- Carries a dispensing head along a beam, reaching round a fixed cover.
- Datum: centre of four guide-block faces; u down, v right, w forward.
- Blocks, w 0: M3 at u ±6 and ±26, v ±16.5 and ±31.5.
- Beam lips: inner faces at u ±35, reaching w 25.
- Cover: u ±30, w 31 to 34; ribs at u ±23 to ±28 reach back to w 21.
- Belt clamp: seats at w 5, u -5 to 16; M3 at u -1.2, v -4 and 3. It pulls up to 105 N along v.
- Head: seats at w 49; M4 at u ±35, v ±37.5; 4 mm dowels at u ±35, v 0. It weighs 75 N, 124 mm ahead of that seat.
- Sensor flag: M3 at u -17, v -31.5 and -38.5.
- 300 a year.

The only way past the cover is a 5 mm gap between its edge and the beam's lip, above and below. A 3 mm wall in each leaves 1 mm on both sides. Beyond the lips the walls widen into ears 8 mm thick, enough for the M4 threads and dowels.

This shape is constant along the beam, so it is an extrusion, cut to 84 mm. It comes with stock on the block seats and the ears; the seats are faced first, then the ears parallel to them.

Each wall carries half the 75 N over 26 mm, held at both ends: 37.5 × 26 / 2 = 490 N mm. On 84 x 3 mm that is 4 MPa. The head's overhang puts 75 × 164 / 65 = 190 N along each wall, under 1 MPa more.

The plate is 9 mm thick. A groove 4 mm deep seats the belt clamp at its height, and the block screws' heads are sunk.

The model, in CadQuery:

```python
"""X carriage. Here x, y and z run along the brief's u, v and w, but the origin lies 4 mm ahead of its datum: the block faces are at z -4."""

import math
import cadquery as cq

HALF_W = 260
HEAD_X, HEAD_Y = -110, 470
X_MOTOR_Y = 515
X_TRAVEL, X_TEETH = (-73, 232), 24
BLOCK_HOLES = (20, 15)
RAIL_U, BLOCK_V, CLAMP_V = 16, 24, -0.5
BELT_PITCH = 3
BELT_BACK = 0.85
CLAMP_GROOVE = 4
BLOCK_GRIP = 5
CLAMP_DEEP = 16
CLAMP_LAND = 1.1
CLAMP_SCREW_U, CLAMP_THROUGH = 13.5, 7
PAD_T = 3
FLAG_GAP = 6.5
FLAG_HOLES = [(6.5, 32), (6.5, 39)]
X_CARRIAGE_L, X_PLATE, X_NECK, X_EAR = 84, (-4, 5), (31, 34), (31, 39, 31, X_MOTOR_Y - HEAD_Y)
HEAD_SCREWS = (75, 70)
X_SENSOR_U = -23.5
SIDES = (-1, 1)
PITCH = {4: 0.7}
CORE = {4: 3.3}
CLEAR = {3: 3.4}
HEAD_ROOM = {3: 6.5}


def grid(pitch, at=(0, 0)):
    """The corners of a rectangular hole pattern; two holes if one pitch is 0."""
    return sorted({(at[0] + i * pitch[0] / 2, at[1] + j * pitch[1] / 2) for i in SIDES for j in SIDES})


def both_sides(half):
    """An outline from its right half, listed from the bottom up."""
    return [*half, *((-u, w) for u, w in reversed(half))]


def pitch_radius(teeth):
    return teeth * BELT_PITCH / (2 * math.pi)


CLAMP_U = round(pitch_radius(X_TEETH) + BELT_BACK, 1)
FLAG_V = -HALF_W - HEAD_X - X_TRAVEL[0] + FLAG_GAP

block_screws = [p for at in grid((2 * RAIL_U, 2 * BLOCK_V)) for p in grid(BLOCK_HOLES, at)]
clamp_screws = grid((0, CLAMP_THROUGH), (CLAMP_U - CLAMP_SCREW_U, CLAMP_V))
flag_screws = [(X_SENSOR_U + u, FLAG_V + v) for u, v in FLAG_HOLES]

PAD_BACK = PAD_T - CLAMP_LAND


def x_carriage_section():
    (back, front), (n0, n1), (e0, e1, w0, w1) = X_PLATE, X_NECK, X_EAR
    half = [(n1, back), (n1, w0 - 3), (e1, w0), (e1, w1), (e0, w1), (n0, front)]
    g0, g1, floor = CLAMP_U - CLAMP_LAND - CLAMP_DEEP - 0.3, CLAMP_U + PAD_BACK + 2.5, front - CLAMP_GROOVE
    return [*half, (g1, front), (g1, floor), (g0, floor), (g0, front), *both_sides(half)[len(half):]]


X_CARRIAGE_T = X_PLATE[1] - X_PLATE[0]

carriage = cq.Workplane("XZ").polyline(x_carriage_section()).close().extrude(X_CARRIAGE_L / 2, both=True)

# Plate: rail block screws, then the M3 threads for the belt clamp and the flag
carriage = (
    carriage.copyWorkplane(cq.Workplane("XY", origin=(0, 0, X_PLATE[1])))
    .pushPoints(block_screws)
    .cboreHole(CLEAR[3], HEAD_ROOM[3], X_CARRIAGE_T - BLOCK_GRIP)
    .pushPoints(clamp_screws + flag_screws)
    .hole(3)
)

# Ears: blind M4 threads for the head and two reamed dowel holes
carriage = (
    carriage.copyWorkplane(cq.Workplane("XY", origin=(0, 0, X_EAR[3])))
    .pushPoints(grid(HEAD_SCREWS[::-1]))
    .hole(CORE[4], 9 + 3 * PITCH[4])
    .pushPoints(grid(HEAD_SCREWS[::-1]))
    .hole(4, 9)
    .pushPoints(grid((HEAD_SCREWS[1], 0)))
    .hole(4, 6)
)

result = carriage
```
